For a drone's removable battery we need the top that closes the box for good. Datum: the pack's front edge on its centre line, y toward the tail.

The box is an ABS cup, 36 × 75 mm outside with 2 mm corners and 1.0 mm walls, its rim flat. The finished pack may stand 1.1 mm above that rim. Two foam strips on the cells, 2.3 mm thick when free, must be squeezed to 1.6 mm; they stand on top of the cells, 1.5 mm below the rim. A circuit board 32.8 mm wide stands across the box at y 6.3 to 7.3, as high as the rim.

A separate latch tongue, 16 mm wide and 1.7 mm thick, lies on the outside from y 45. It has two 2.2 mm holes at x ±4.5, y 48.5, and customers will tug on it. The front edge leads when the pack is pushed into the craft. Nobody should be able to open the pack without breaking it. 60,000 a year.

The pack must stay shut and only 1.1 mm of height is left, so screws are out. I weld the lid by ultrasound, and make it of ABS because the box is ABS.

It is a flat plate 1.0 mm thick with the box's outline. A fine bead runs all round above the middle of the box's wall, moulded 0.4 mm high and 0.45 mm wide at its root. It melts first and spreads to a seam 0.1 mm thick, which uses up the height allowed.

Lips 1 mm deep along all four sides drop inside the walls with 0.1 mm of play, so the bead lands on the rim. Those along the sides start at y 11.8, clear of the circuit board. The plate's plain underside presses the foam.

Two 2 mm pegs, 1.5 mm high, enter the latch's holes. They have 0.1 mm of play there, so the cement under the latch carries the customer's tug first; if it lets go, the pegs take the tug in shear. The front edge is chamfered to lead the pack in.

CAD program (CadQuery, mm):

```python
"""Battery lid. It is moulded with an energy director all round, which the weld spreads over the tub's rim.

It is drawn as welded, with the bead melted. For the mould, set bead to (0.4, 0.45, 0.05): height, width at root and at tip.
The pack's front edge lies at y = -20 here, and the plate's top at z = 36.5.
"""

import math
import cadquery as cq

THIN = 1.0  # hidden walls and ribs
RIB_DRAFT = 0.8
SIDES = (1, -1)
FIT = 0.1
PACK, PACK_Z, PACK_R = (-18, 18, -20, 55), (12.5, 36.5), 2
PACK_LEAD_IN = 0.6
WELD = (0.1, THIN, THIN)
CELL = (-16.4, 16.4, -8.2, 53.4)
LATCH_T = 1.7
LATCH_PEG = (4.5, 28.5)
LATCH_PEG_D = 2


def slope(angle):
    return math.tan(math.radians(angle))


def inset(by):
    """The pack's outline with its sides moved in."""
    width, length = PACK[1] - PACK[0] - 2 * by, PACK[3] - PACK[2] - 2 * by
    return cq.Sketch().rect(width, length).vertices().fillet(max(PACK_R - by, 0.2)).reset()


bead = WELD

top, (height, root, tip) = PACK_Z[1], bead
middle = ((PACK[0] + PACK[1]) / 2, (PACK[2] + PACK[3]) / 2)
under = cq.Workplane("XY", origin=(*middle, top - THIN))

plate = under.placeSketch(inset(0)).extrude(THIN)
outer, inner = (
    under.placeSketch(
        inset((THIN - side * tip) / 2).moved(cq.Location((0, 0, -height))),
        inset((THIN - side * root) / 2),
    ).loft(ruled=True, combine=False)
    for side in SIDES
)

# The chamfer on the pack's upper front edge
z = top + FIT
lead_in = (
    cq.Workplane("YZ", origin=(PACK[0], 0, 0))
    .polyline([
        (PACK[2] - 1, z - PACK_LEAD_IN - 1),
        (PACK[2] + PACK_LEAD_IN + 1, z + 1),
        (PACK[2] - 1, z + 1),
    ])
    .close()
    .extrude(PACK[1] - PACK[0])
)

# lips that locate the lid for welding
lip = 2 - THIN - FIT
lip_in = 2 - lip / 2
lip_y = (CELL[2], PACK[3] - 3)
lips = cq.Workplane("XY", origin=(0, 0, top - THIN - 1))
side_lips = (
    lips.pushPoints([(side * (PACK[1] - lip_in), sum(lip_y) / 2) for side in SIDES])
    .rect(lip, lip_y[1] - lip_y[0])
    .extrude(1)
)
end_lips = (
    lips.pushPoints([(0, end + way * lip_in) for end, way in zip(PACK[2:], SIDES)])
    .rect(PACK[1] - PACK[0] - 6, lip)
    .extrude(1)
)

peg_h = LATCH_T - 0.2
peg = cq.Solid.makeCone(LATCH_PEG_D / 2 + peg_h * slope(RIB_DRAFT), LATCH_PEG_D / 2, peg_h)
pegs = (
    cq.Workplane("XY", origin=(0, 0, top))
    .pushPoints([(side * LATCH_PEG[0], LATCH_PEG[1]) for side in SIDES])
    .eachpoint(lambda loc: peg.moved(loc))
)

lid = (
    plate.union(outer.cut(inner))
    .cut(lead_in)
    .union(side_lips)
    .union(end_lips)
    .union(pegs)
)

result = lid
```
